The deck closes the bottom of a sorting cell. Steel rollers drop through it into two boxes. Datum: x from the cell's left end, y from its front, z from the supporting rails; mm.

- Three rails, 60 wide, centred on x = 30, 700 and 1,020, with slots for M5 nuts at x = 45, 715 and 1,005.
- Free width between side plates: y = 66.35 to 733.65. Panes stand at x = 18 and 1,032. A post 30 square stands on the left rail, from x = 0 to 30 and y = 60 to 90.
- Tubes of 25 outside diameter end at z = 18 over (127, 364) and (127, 436).
- At each tube, measured from its centre: a light frame 10 thick on top, M4 screws at (32, ±10); a drop brake below, M5 thumb screws at (50, ±14).
- Sensors M18 x 1 at (187, 304), (187, 496), (240, 251) and (240, 699).
- A wall below, 6.35 thick at y = 400, has 30 wide tabs at x = 210 and 400.
- A hand leans on it with 100 N. Oily dust. 12 a year.

Everything around the outlets hangs on this one sheet, so it should hold threads itself. I choose 6.35 mm aluminium 5052, laser cut, tapped and powder coated. That gives the M18 x 1 sensors six turns of thread, and the M4 and M5 screws at the outlets need no nuts.

The light frame and deck together take 16.35 mm of the 18 mm under the tubes, leaving 1.65 mm.

The plate is 989 x 664 mm, which leaves 1.65 mm to each side plate. Its left edge lies at x = 31, 1 mm from the post: at x = 30 it would touch the post, with no gap for the coat or the cut. Six 5.5 mm holes meet the rail slots. The longest span is 610 mm; 100 N in its middle bends the plate 0.5 mm.

Outlet holes of 29 mm are wider than the tubes, so no edge stands in the rollers' way. The wall's tabs enter slots of 30.3 x 6.65 mm, 0.3 mm larger than the tabs each way, and need no screws.

CAD program (build123d, mm):

```python
"""Deck."""

import math
from build123d import *

grid, bar = 30, 60
cell_l = 1050
frame_d = 800
deck_z = 525
deck_bearer_x = 700
plate_t = 6.35
slope, track_origin = 45, (500, frame_d / 2, 1020)
gate_u = -350
gate_x0 = -95
outlet_v = 36
outlet_w = 1.5
chute_d = 25
chute_r = 75
chute_socket = 15
chute_run = 65
eye_holes = [(32, -10), (32, 10)]
brake_holes = [(50, -14), (50, 14)]
level_aside = 60
good_box = (400, 300, 170)
reject_box = (200, 150, 170)
boxes_x = 70
good_box_at, reject_box_at = [(boxes_x + l / 2, frame_d / 2 + s * (w + plate_t) / 2) for s, (l, w, _) in ((1, good_box), (-1, reject_box))]
box_sensors = [(240, y + s * (w / 2 - 4)) for s, (_, y), (_, w, _) in ((-1, reject_box_at, reject_box), (1, good_box_at, good_box))]
divider_tabs = (210, 400)
tab_w = 30
tab_play = 0.3
X = Vector(1, 0, 0)
Z = Vector(0, 0, 1)
U, W = X.rotate(Axis.Y, -slope), Z.rotate(Axis.Y, -slope)
track = Plane(track_origin, U, W).location
LOW = (Align.CENTER, Align.CENTER, Align.MIN)
CUT = Mode.SUBTRACT
clearance = {3: 3.4, 4: 4.5, 5: 5.5, 6: 6.6}


def spot(at, *point):
    return (at * Pos(*point)).position


chute_start = spot(track, gate_u + gate_x0 + chute_socket, 0, outlet_w)
chute_knee = chute_start - U * (chute_run + chute_r * math.tan(math.radians((90 - slope) / 2)))
outlets = [(chute_knee.X, frame_d / 2 + v) for v in (-outlet_v, outlet_v)]
brakes_at = [Pos(x, y, deck_z) for x, y in outlets]
level_sensors = [(x + level_aside, y + s * level_aside) for (x, y), s in zip(outlets, (-1, 1))]
deck_holes = [(x, y) for x in (45, deck_bearer_x + 15, cell_l - 45) for y in (120, frame_d - 120)]


def rod(at, d, length):
    return at * Solid.make_cylinder(d / 2, length)


def bores(places, d, depth):
    """Holes that go in against each place's Z."""
    return [rod(at * Pos(0, 0, -depth), d, depth) for at in places]


def on_top(points, z):
    return [Pos(x, y, z) for x, y in points]


def outline(points, r=0):
    with BuildSketch() as shape:
        with BuildLine():
            Polyline(*points, close=True)
        make_face()
        if r:
            fillet(shape.vertices(), r)
    return shape.sketch


def between(x0, y0, x1, y1):
    return [(x0, y0), (x1, y0), (x1, y1), (x0, y1)]


def flat_piece(shape, t, *holes):
    """A plate on XY; holes are pairs of a diameter and its centres."""
    with BuildPart() as plate:
        extrude(shape, t, dir=Z)
        for d, centres in holes:
            add(bores(on_top(centres, t), d, t), mode=CUT)
    return plate.part


def divider_slots(sheet, t):
    with BuildPart() as slotted:
        add(sheet)
        with Locations(*[(x, frame_d / 2) for x in divider_tabs]):
            Box(tab_w + tab_play, plate_t + tab_play, t, align=LOW, mode=CUT)
    return slotted.part


eyes = [(x + u, y + v) for x, y in outlets for u, v in eye_holes]
brakes = [tuple(spot(at, x, y, 0))[:2] for at in brakes_at for x, y in brake_holes]

# The left edge stays 1 clear of the post on the left rail
result = divider_slots(flat_piece(outline(between(grid + 1, bar + 8, cell_l - grid, frame_d - bar - 8), 3), plate_t, (clearance[5], deck_holes),
                                (chute_d + 4, outlets), (4, eyes), (5, brakes), (18, level_sensors + box_sensors)), plate_t)
```
